Beside a raised track lies a run of tray for trailing cables. This piece is the second half of the run, 20 a year.

Measure outward from the track's side face, along from the start of your stretch, and up from the tray's underside. Looking outward from the track, along runs to the right. The first half ends 4 mm before your start. The track has M6 threads 38 mm up, at 99, 699, 1,299 and 1,899 along, true to 0.75 mm. Brackets 6.35 mm thick support you from below at 508 and 1,988 along; they reach 390 mm out.

A cable channel 100 mm wide lies in the tray, centred 335 out, with M6 screws at 58, 958 and 1,858 along. Five leads come up from below through a grommet for a 110 mm hole, 200 out and 378 along. Cables and channel weigh under 10 kg. They must not slip off the open side.

The load is small and the length is great, so folded sheet suits: DC01, 3.04 mm, cut flat with all its holes, then bent twice and painted.

The floor is 400 mm wide. The channel's outer edge is at 385, so it fits inside the outer lip. That lip, 35 high, keeps cables in and stiffens the free edge over the 1,480 mm between brackets. The inner lip is 60 high and lies against the track, with four 7 mm holes at 38 mm; 1 mm of play covers the threads' 0.75 mm zone.

At 1,998 mm long, the tray covers the last bracket by 7 mm. The 110 mm window leaves 30 mm of floor between its rim and the channel. Three 6.6 mm holes take the channel's screws. The outer rim is broken by 0.3 mm so it doesn't cut cables or hands. Round holes stay as cut; the grommet covers the window's edge.

The part in FreeCAD (millimetres):

```python
"""Far chain tray. Outward from the track is -x, along is y, and up is z."""

import math
import FreeCAD as App
import Part
from FreeCAD import Vector

PLATE_3 = 3.04
BEND_RADIUS = 3.5
EDGE_BREAK = 0.3  # on the open rims and ends of pieces that are too large to tumble
CLEAR = {3: 3.4, 5: 5.5, 6: 6.6, 8: 9, 10: 11, 12: 13.5, 16: 17.5}  # ISO 273, medium
UP = Vector(0, 0, 1)
BACK = Vector(-1, 0, 0)
FAR = Vector(0, 1, 0)
ROW_CLEAR = 7
RUNWAY_W = 80
RUNWAY_XS = (-4520, -350)
TRAY_W, TRAY_L, TRAY_YS, TRAY_LIPS, TRAY_SCREW_PITCH, TRAY_SCREW_Z = 400, 1998, (-1260, 742), (35, 60), 600, 38
TRAY_WINDOW, TRAY_WINDOW_AT = 110, (-4760, 1120)  # the cables come up here
CHAIN_X = -4895
CHANNEL_SCREW_YS = (800, 1700, 2600)


def row(length, pitch, margin=20):
    """Evenly spaced places, centred on a length that starts at 0."""
    gaps = int((length - 2 * margin) // pitch)
    return [(length - gaps * pitch) / 2 + k * pitch for k in range(gaps + 1)]


def holes(points, way, d, depth):
    return [Part.makeCylinder(d / 2, depth, Vector(*point), way) for point in points]


def line(a, b):
    return Part.LineSegment(Vector(a[0], 0, a[1]), Vector(b[0], 0, b[1])).toShape()


def bend(centre, radius, start, end):
    """Arc in the xz plane between two angles in degrees."""
    points = []
    for angle in (start, (start + end) / 2, end):
        a = math.radians(angle)
        points.append(Vector(centre[0] + radius * math.cos(a), 0, centre[1] + radius * math.sin(a)))
    return Part.Arc(*points).toShape()


def folded_tray():
    """Sheet bent up into a lip along each side."""
    t = PLATE_3
    outer = BEND_RADIUS + t
    left, right = -TRAY_W + outer, -outer  # bend centres
    profile = Part.Wire([
        line((-TRAY_W, TRAY_LIPS[0]), (-TRAY_W, outer)),
        bend((left, outer), outer, 180, 270),
        line((left, 0), (right, 0)),
        bend((right, outer), outer, 270, 360),
        line((0, outer), (0, TRAY_LIPS[1])),
        line((0, TRAY_LIPS[1]), (-t, TRAY_LIPS[1])),
        line((-t, TRAY_LIPS[1]), (-t, outer)),
        bend((right, outer), BEND_RADIUS, 360, 270),
        line((right, t), (left, t)),
        bend((left, outer), BEND_RADIUS, 270, 180),
        line((-TRAY_W + t, outer), (-TRAY_W + t, TRAY_LIPS[0])),
        line((-TRAY_W + t, TRAY_LIPS[0]), (-TRAY_W, TRAY_LIPS[0])),
    ])
    return Part.Face(profile).extrude(FAR * TRAY_L)


def break_edges(piece, thickness, size):
    """Chamfers the outer rim on both faces of the tray, but no round holes."""
    rim = []
    for edge in piece.Edges:
        c = edge.CenterOfMass
        at_end = min(abs(c.y), abs(c.y - TRAY_L)) < 0.001 and abs(edge.Length - thickness) > 0.001
        on_lip = abs(edge.Length - TRAY_L) < 0.001 and c.z > min(TRAY_LIPS) - 0.001
        if at_end or on_lip:
            rim.append(edge)
    return piece.makeChamfer(size, rim)


tray = folded_tray()
cutters = holes([(0, y, TRAY_SCREW_Z) for y in row(TRAY_L, TRAY_SCREW_PITCH)], BACK, ROW_CLEAR, PLATE_3)
cutters += holes([(CHAIN_X - RUNWAY_XS[0] + RUNWAY_W / 2, y - TRAY_YS[1], 0) for y in CHANNEL_SCREW_YS], UP, CLEAR[6], PLATE_3)
cutters += holes([(TRAY_WINDOW_AT[0] - RUNWAY_XS[0] + RUNWAY_W / 2, TRAY_WINDOW_AT[1] - TRAY_YS[1], 0)], UP, TRAY_WINDOW, PLATE_3)
tray = tray.cut(cutters)

result = break_edges(tray, PLATE_3, EDGE_BREAK)
Part.show(result)
```
